Under each motor of a spray drone hangs a thin rod with a nozzle at its end. When the drone lands in a crop, plants catch the nozzle. The part between motor and rod must give way and spring back.

Heights are measured down from the flat underside of the motor's cover, on the motor's axis:

- Cover: two M3 threads, 25 mm apart. Air inlets begin 19.5 mm from the axis and must stay open.
- Rod: a 14 mm tube, 12 mm inside, whose top is 30 mm down. A 3 mm cross pin passes through it at 42 mm, square to the line through the cover's two threads.
- A hose enters the rod's side from 64 mm down.
- Rod, nozzle and hose end weigh about 50 g; a hard landing triples that.
- The nozzle must not turn, since its fan lies square to the flight.
- Sun, 0 to 40 °C, pesticide drift.
- Yearly need: 1,200.

Bending without breaking, at any angle and with no joint to clog, points to one piece of rubber. I choose silicone, which stays soft in cold and stands sun, and press it in a mould with a core and a cross pin.

The flange is 34 mm across, so its edge stays 2.5 mm inside the air inlets. From there the stalk narrows to a 20 mm barrel that ends 56 mm down, above the hose's opening. Between flange and rod it is hollow, 9 to 11 mm inside, and this stretch does the bending.

The rod's socket is 13.6 mm for a 14 mm rod, so the rubber grips it. Grip alone could let the rod turn or drop, so a 3 mm hole takes the cross pin through both.

Rubber creeps under a screw head. The two screw holes are therefore 4.6 mm, wide enough for metal sleeves, and the rubber under the heads is 4 mm thick. Each sleeve needs a 7 mm flange, 3.6 mm below the cover, which squeezes the rubber by a tenth; a bare 5.5 mm head would overlap the hole by only 0.45 mm. Slots open to the side give the heads and a key room.

The model, in CadQuery:

```python
"""Nozzle stalk."""

import math
import cadquery as cq

NOZZLE_SCREW_Y = 12.5
COVER_BOTTOM = -15
ROD_D = 14
ROD_TOP = -45
STALK_HEAD, STALK_END, STALK_D = -32, -71, 20
ROD_PIN_Z, ROD_PIN_D = -57, 3  # a spring pin holds the rod in its stalk

NOZZLE_SCREWS = [(0, y) for y in (-NOZZLE_SCREW_Y, NOZZLE_SCREW_Y)]
STALK_SEAT = COVER_BOTTOM - 4  # under the flanges of its two sleeves
STALK_SLEEVE_OUTSIDE = [(2.3, 0), (2.3, 3.6), (3.5, 3.6), (3.5, 4.4)]


def make_nozzle_stalk():
    """The rod's soft root, which gives way in a crop. z points up, and the cover's underside lies at z = -15."""
    stalk = (
        cq.Workplane("XZ")
        .polyline([(5.5, COVER_BOTTOM), (17, COVER_BOTTOM), (16.6, STALK_SEAT - 2), (13, STALK_HEAD),
                   (STALK_D / 2, STALK_HEAD - 1), (STALK_D / 2 - 0.3, STALK_END),
                   (ROD_D / 2 + 0.4, STALK_END), (ROD_D / 2 - 0.2, STALK_END + 1), (ROD_D / 2 - 0.2, ROD_TOP), (4.5, ROD_TOP)])
        .close()
        .revolve(360, (0, 0, 0), (0, 1, 0))
    )
    screw_holes = (
        cq.Workplane("XY", origin=(0, 0, COVER_BOTTOM))
        .pushPoints(NOZZLE_SCREWS)
        .circle(STALK_SLEEVE_OUTSIDE[0][0])
        .extrude(-10)
    )
    slots = (
        cq.Workplane("XY", origin=(0, 0, STALK_SEAT))
        .pushPoints([(0, y + math.copysign(4, y)) for _, y in NOZZLE_SCREWS])
        .slot2D(8 + 7.4, 7.4, 90)
        .extrude(STALK_END)
    )
    pin_hole = (
        cq.Workplane("YZ", origin=(-STALK_D, 0, ROD_PIN_Z))
        .circle(ROD_PIN_D / 2)
        .extrude(2 * STALK_D)
    )
    return stalk.cut(screw_holes).cut(slots).cut(pin_hole)


result = make_nozzle_stalk()
```
